The cover sits between a worm gearbox and the small helical gear stage that drives it. It carries the stage's housing and motor, holds one bearing and keeps two oil fills apart. All z values run from the gearbox's flange face toward the motor.

At z = 0 the gearbox flange has an 80 H7 bore 3.5 mm deep and four 6.6 mm holes on a 100 mm circle at 45°. Only the gearbox side of those holes can be reached at final assembly.

The stage housing's face is at z = 11, with an 82 H7 bore and six 6.6 mm holes on 120 mm at 17°, 63°, 117°, 163°, 231° and 309°.

The shaft runs in a 15 x 35 x 11 bearing from z = 8 to 19, with a 0.5 mm shim and 0.1 mm of play. It needs a 15 x 26 x 7 lip seal.

Housing and motor weigh up to 10 kg, centred 130 mm out. 6,000 a year.

One disc, 135 mm across and 11 mm thick, has a spigot on each side. The 79.98 mm spigot enters the gearbox by 3 mm. The 81.98 mm one enters the housing by 8 mm and has the O-ring groove.

The bearing bore runs from z = 19 to 7.4, which takes bearing, shim and play. Behind it the lip seal sits against a ledge at z = -1.

Four tapped M6 holes take studs that point at the gearbox, so the nuts go on from its side. The weight pulls only about 13 / 0.07 = 190 N on the upper pair. The six housing screws have their heads sunk 6.5 mm, below the joint face.

It is die cast in A380 and turned on both sides. A ring pocket and a hollow round the bearing boss core out the thick middle, and bosses keep full depth at every screw.

The model, in build123d:

```python
"""Stage cover."""

from collections import namedtuple
from math import copysign, cos, radians, sin, tan
from build123d import *

DRAFT = 1.5
POCKET_DRAFT = 3
FACE_DRAFT = 0.6
STOCK, EDGE, WALL, THIN_WALL = 0.6, 0.5, 4.5, 3.5
SNUG = 0.02
LEAD_IN = 20
JACKET_LEAD = 1
CORE = {3: 2.5, 4: 3.3, 5: 4.2, 6: 5, 8: 6.8, 10: 9, 20: 18.5}
CLEAR = {3: 3.4, 4: 4.5, 5: 5.5, 6: 6.6, 8: 9}
COUNTERBORE = {5: 10, 6: 11}
Ring = namedtuple("Ring", "bore d w")
STAGE_BEARING = Ring(15, 35, 11)
SHAFT_SEAL = Ring(15, 26, 7)
SEAL_LEDGE = 2
STAGE_SHIM = Ring(25, 35, 0.5)
CORD_GROOVE_W = 2.65
CORD_GROOVE_DEPTH = 1.55
RIB_W = 3
M6_BOSS_D = 12
SPIGOT_D = 80
END_PLAY = 0.1
FLANGE_CIRCLE = 100
B14_SPIGOT = 3
STAGE_D, STAGE_CIRCLE, STAGE_ANGLES, STAGE_COVER_T = 135, 120, (63, 17, -51), 11
STAGE_BORE, STAGE_SPIGOT, STAGE_CORD_Z, STAGE_SCREW_Z = 82, 8, 13.5, 6.5
STAGE_BEARING_Z, STAGE_SEAL_Z, STAGE_WEB_Z, STAGE_POCKET_Z = 8, -1, 1.5, 5.5
STAGE_FLOOR = STAGE_BEARING_Z - STAGE_SHIM.w - END_PLAY
FLIP = Rot(Y=180)


def polar(d, angles):
    return [(d / 2 * cos(radians(a)), d / 2 * sin(radians(a))) for a in angles]


def circle_of(d, count, start=0):
    return polar(d, [start + 360 * k / count for k in range(count)])


FLANGE_HOLES = circle_of(FLANGE_CIRCLE, 4, 45)
STAGE_HOLES = polar(STAGE_CIRCLE, [*STAGE_ANGLES, *(180 - a for a in reversed(STAGE_ANGLES))])


def spigot(d, tip, root, face_d):
    """Outline of a chamfered spigot and the face round it."""
    return [(d - 2 * EDGE, tip), (d, tip + copysign(EDGE, root - tip)), (d, root), (face_d, root)]


def seat(d, mouth, floor):
    """Outline of a chamfered bore."""
    return [(d + 2 * EDGE, mouth), (d, mouth + copysign(EDGE, floor - mouth)), (d, floor)]


def lead_in(d, mouth, floor, length):
    """Outline of a bore that takes rubber, with a shallow cone at its mouth."""
    return [(d + 2 * lean(length, LEAD_IN), mouth), (d, mouth + copysign(length, floor - mouth)), (d, floor)]


def sealed_seat(bearing, seal, mouth, floor, ledge, end):
    """Outline of a bearing's bore and, behind it, a seal's bore with the ledge that the seal is pressed against."""
    opening = seal.d - 2 * SEAL_LEDGE
    return [*seat(bearing.d, mouth, floor), *lead_in(seal.d, floor, ledge, JACKET_LEAD), (opening, ledge), (opening, end)]


def lean(depth, draft=FACE_DRAFT):
    """How far a drafted face falls away at this depth from the die's parting."""
    return abs(depth) * tan(radians(draft))


STAGE_PILOT = spigot(SPIGOT_D - SNUG, -B14_SPIGOT, 0, STAGE_D + 2)
STAGE_REGISTER = spigot(STAGE_BORE - SNUG, STAGE_COVER_T + STAGE_SPIGOT, STAGE_COVER_T, STAGE_D + 2)
STAGE_SEAT = sealed_seat(STAGE_BEARING, SHAFT_SEAL, STAGE_COVER_T + STAGE_SPIGOT, STAGE_FLOOR, STAGE_SEAL_Z, -B14_SPIGOT - 1)


def revolved(outline, mode=Mode.ADD):
    """Revolves (diameter, z) or (diameter, z, corner radius) points about z."""
    with BuildPart() as body:
        with BuildSketch(Plane.XZ) as section:
            Polygon(*[(p[0] / 2, p[1]) for p in outline], align=None)
            for d, z, radius in (p for p in outline if len(p) == 3):
                fillet(section.vertices().sort_by_distance((d / 2, z, 0))[0], radius)
        revolve(axis=Axis.Z)
    add(body.part, mode=mode)


def turned(outline, mode=Mode.ADD):
    """All that lies between an outline and the axis."""
    revolved([(0, outline[0][1]), *outline, (0, outline[-1][1])], mode)


def bored(outline):
    turned(outline, Mode.SUBTRACT)


def faced(outline):
    """Takes the casting's stock off a spigot and its face."""
    tip, (face_d, root) = outline[0][1], outline[-1]
    beyond = tip + copysign(2 * STOCK, tip - root)
    turned([*outline, (face_d, beyond)], Mode.SUBTRACT)


def tube(bore, d, start, end, mode=Mode.ADD):
    revolved([(bore, start), (d, start), (d, end), (bore, end)], mode)


def boss(d, start, end, mode=Mode.ADD, draft=DRAFT, radius=None):
    """A round boss, d across at z = start, narrowing to a rounded or square end."""
    small = d - 2 * lean(end - start, draft)
    turned([(d, start), (small, end, radius) if radius else (small, end)], mode)


def cored(d, start, end, draft=DRAFT, radius=None):
    boss(d, start, end, Mode.SUBTRACT, draft, radius)


def cored_seat(bearing, seal, mouth, floor, ledge, end):
    """The cast hole for a sealed seat."""
    stock = copysign(STOCK, mouth - end)
    cored(bearing.d - 2 * STOCK, mouth, floor + stock)
    cored(seal.d - 2 * STOCK, floor + stock, ledge + stock)
    cored(seal.d - 2 * (SEAL_LEDGE + STOCK), ledge + stock, end)


def pilot(d, start, end):
    """The cored lead of a hole that is drilled to d."""
    cored(d - STOCK, start, end)


def ring_pocket(inner, outer, mouth, floor):
    slope = 2 * lean(floor - mouth, POCKET_DRAFT)
    revolved([(inner, mouth), (inner + slope, floor, 1), (outer - slope, floor, 1), (outer, mouth)], Mode.SUBTRACT)


def cord_groove(bore, z):
    tube(bore - 2 * CORD_GROOVE_DEPTH, bore, z, z + CORD_GROOVE_W, Mode.SUBTRACT)


def stage_cover_casting():
    face, tip, back = STAGE_COVER_T + STOCK, STAGE_COVER_T + STAGE_SPIGOT + STOCK, -B14_SPIGOT - STOCK
    with BuildPart() as casting:
        boss(STAGE_D, face, -STOCK, radius=2)
        boss(SPIGOT_D + 2 * STOCK, -STOCK, back)
        boss(STAGE_BORE + 2 * STOCK, face, tip)
        cored(STAGE_BORE - 2 * THIN_WALL, tip, STAGE_WEB_Z, radius=1.5)
        boss(STAGE_BEARING.d + 2 * THIN_WALL, 0, tip)
        cored_seat(STAGE_BEARING, SHAFT_SEAL, tip, STAGE_FLOOR, STAGE_SEAL_Z, back)
        ring_pocket(STAGE_BORE + 2 * RIB_W, STAGE_D - 2 * WALL, face, STAGE_POCKET_Z)
        with Locations(FLANGE_HOLES):
            boss(M6_BOSS_D + 1, STAGE_POCKET_Z, face)
            pilot(CORE[6], -STOCK, STAGE_COVER_T - 2)
        with Locations(STAGE_HOLES):
            boss(M6_BOSS_D + 2, STAGE_POCKET_Z, face)
            pilot(COUNTERBORE[6], -STOCK, STAGE_SCREW_Z - STOCK)
    return casting.part


with BuildPart() as cover:
    add(stage_cover_casting())
    faced(STAGE_PILOT)
    faced(STAGE_REGISTER)
    cord_groove(STAGE_BORE, STAGE_CORD_Z)
    bored(STAGE_SEAT)
    with Locations(FLANGE_HOLES):
        Hole(6 / 2)
    with Locations(FLIP), Locations(STAGE_HOLES):
        CounterBoreHole(CLEAR[6] / 2, COUNTERBORE[6] / 2, STAGE_SCREW_Z)

result = cover.part
```
